The cockpit of a ride-on cleaning machine is closed on its left by this door, which gives access to the detergent filler.

Datum: vertical hinge axis at the lower hinge; a forward, b up.

- Opening corners (a, b): (−5, −45), (71, −202), (381, −234), (587, 98), (587, 216), (317, 410), (−5, 446).
- The surrounding panel's outer face is 5 mm inboard of the axis; the door lies flush with it.
- Hinges at b 0 and 402. Each leaf lies against the door's rear edge at a 5, with two M5 screws 23 mm inboard of the axis, 11 mm above and below the hinge's middle.
- A 60 N magnetic catch, 26 mm high, at b 158 reaches from a 511 to 587; its face is 40 mm inboard of the door's outer face. It pulls a strike disc, 16 mm across and 2 mm thick, with an M5 stud.
- Opens by 165°, by hand from outside, with a clip-on grip pad, 60 × 34 × 6 mm, whose two clips, 36 mm apart, go into 9 mm holes in a 5 mm wall.
- Wet surroundings, 5 to 40 °C.
- 300 a year.

A closed hollow panel is stiff without a frame, and at 300 a year a rotomould is the cheapest way to one this large. The door is HDPE with 5 mm walls, 569 × 651 × 38 mm; the thickness brings its inner face up to the catch.

It clears the opening by 13 mm, and by 10 mm at the hinge edge, where the leaves lie. Rotomouldings scatter by about 1 % of a length, 6 mm here, and the surrounding panel is one too, which makes 12 mm between them. As the door swings, its inner front edge comes within 12 mm of the opening, which takes up a mismatch of 2.1 % across the width. A gap of 4 mm would leave only 3 mm there and take up 0.5 %, and the door could jam. Door and opening should still be checked together, warm and cold.

A 7 mm deep dish breaks up the outer face, which would warp if it were one large flat. At the front edge a notch 31 mm deep and 76 mm high lets one finger reach behind the door above the catch and one below it, through 25 mm each, and the grip pad clips to its wall.

Hinge screws and strike go into M5 inserts in closed bosses, so no screw hole lets water into the hollow. The grip pad's two clip holes do pierce the wall, without a seal, so a 6 mm hole at the door's lowest point drains the water that seeps in, which would otherwise stay in the hollow.

CAD program (CadQuery, mm):

```python
"""Left door, where it stands in the machine: x runs to the machine's left, y rearward, z up from the floor.

The brief's datum is at x 455, y 691, z 670, so a = 691 - y and b = z - 670.
"""

import math
import cadquery as cq

RIGHT, BACK = (-1, 0, 0), (0, 1, 0)


def shifted(points, by):
    """The outline with each edge moved to its left, by one distance or by one for each edge."""
    ends = [cq.Vector(*p) for p in points]
    lines = []
    for a, b, d in zip(ends, ends[1:] + ends[:1], by if isinstance(by, list) else [by] * len(ends)):
        n = cq.Vector(a.y - b.y, b.x - a.x).normalized()
        lines.append((n, n.dot(a) + d))
    meet = lambda m, c, n, d: ((c * n.y - d * m.y) / (m.x * n.y - m.y * n.x), (d * m.x - c * n.x) / (m.x * n.y - m.y * n.x))
    return [meet(*a, *b) for a, b in zip(lines[-1:] + lines[:-1], lines)]


def bevelled(points, levels):
    """A solid along x with flat drafted sides: at each level (x, inset) the anticlockwise outline (y, z) is set in by one distance, or one for each edge."""
    low, high = [[(x, *p) for p in shifted(points, inset)] for x, inset in levels]
    sides = [[low[i - 1], low[i], high[i], high[i - 1]] for i in range(len(points))]
    faces = [cq.Face.makeFromWires(cq.Wire.makePolygon(ring, close=True)) for ring in (low, *sides, high)]
    return cq.Workplane(obj=cq.Solid.makeSolid(cq.Shell.makeShell(faces)))


def is_crease(edge, part, least=5):
    """Whether the part's flat faces meet at this edge at more than so many degrees."""
    a, b = [face.normalAt() for face in edge.ancestors(part, "Face").Faces()]
    return math.degrees(a.getAngle(b)) > least


def site(point, way):
    """A place whose z points the given way; for a screw, out of the face under its head."""
    return cq.Location(cq.Plane(origin=point, normal=way))


SKIN = 5
EDGE = 9
ARCH_X = 450
DOORWAY = [(104, 768), (310, 436), (620, 468), (696, 625), (696, 1116), (374, 1080), (104, 886)]
HINGE_R = 5
HINGE_HOLE = 23
KNUCKLE = 32
DOOR_AXIS = (ARCH_X + HINGE_R, 696 - HINGE_R)
DOOR_SCREWS = [
    site((DOOR_AXIS[0] - HINGE_HOLE, DOOR_AXIS[1] - HINGE_R, z + s * (KNUCKLE / 2 - 5)), BACK)
    for z in (670, 1072)
    for s in (-1, 1)
]
STRIKE, GRIP = site((ARCH_X - 38, 168, 828), RIGHT), (ARCH_X - 19, 148, 828)
STEM = 18  # lamps, name plates and grips clip into two holes so far from their middle
INSERTS = [*DOOR_SCREWS, STRIKE]  # heat-set M5 inserts, each in a closed boss that a pull pin of the mould forms, so that no wall is pierced
INSERT_HOLE, INSERT_DEPTH, INSERT_NOSE = 8, 12, 3
BOSS_TOE = 1.2  # how far the melt climbs a boss's foot


def insert_pins(wall=0):
    """The pull pins that core the inserts' holes or, with a wall, the closed bosses that the melt lays round them."""
    r, low, nose = INSERT_HOLE / 2 + wall, -INSERT_DEPTH - wall, INSERT_NOSE + wall
    pin = (
        cq.Workplane("XZ")
        .moveTo(0, low)
        .lineTo(r - nose, low)
        .tangentArcPoint((r, low + nose), relative=False)
    )
    if wall:
        toe = -wall - BOSS_TOE
        pin = pin.lineTo(r, toe).lineTo(r + 3, toe + 3).lineTo(r + 3, 1)
    else:
        pin = pin.lineTo(r, 1)
    pin = pin.lineTo(0, 1).close().revolve(360, (0, 0, 0), (0, 1, 0)).val()
    return cq.Workplane().newObject([pin.moved(s) for s in INSERTS])


def door_skin():
    edge = shifted(DOORWAY, [13, 13, 13, 2 * HINGE_R, 13, 13, 13])  # door and opening scatter by 12 between them
    dish = [(312, 538), (760, 535), (760, 1024), (344, 965), (258, 906), (270, 623)]  # it runs out at the rear edge
    skin = (
        cq.Workplane("YZ", origin=(ARCH_X - 38, 0, 0))
        .polyline([*edge, (edge[6][0], 866), (148, 866), (148, 790), (edge[0][0], 790)])
        .close()
        .extrude(38)
        .cut(bevelled(dish, [(ARCH_X - 7, [16, 16, 14, 22, 30, 22]), (ARCH_X + 1, 0)]))
    )
    part = skin.val()
    return skin.edges().filter(lambda e: is_crease(e, part, 40)).fillet(EDGE - 1)  # the lip above the notch is too low for the full radius


def make_left_door():
    skin = door_skin().solids()

    # the moulding's even wall, with its closed bosses and its holes
    inner = skin.shell(-SKIN).shells(cq.selectors.AreaNthSelector(0)).val()
    cavity = cq.Workplane(obj=cq.Solid.makeSolid(inner)).cut(insert_pins(SKIN))
    door = skin.cut(cavity).cut(insert_pins())

    grip_holes = (
        cq.Workplane("XZ", origin=GRIP)
        .workplane(offset=1)
        .pushPoints([(0, -STEM), (0, STEM)])
        .circle(9 / 2)
        .extrude(-9)
    )
    drain = cq.Workplane("XY", origin=(ARCH_X - 19, 322, 449)).circle(6 / 2).extrude(9)  # drains it at its lowest point
    door = door.cut(grip_holes).cut(drain)

    # ribs for the fingers beside the grip
    for z in (803, 828, 853):
        rib = [(162, z - 3), (190, z - 3), (190, z + 3), (162, z + 3)]
        door = door.union(bevelled(rib, [(ARCH_X - 0.5, 0), (ARCH_X + 1, 2)]))
    return door


result = make_left_door()
```
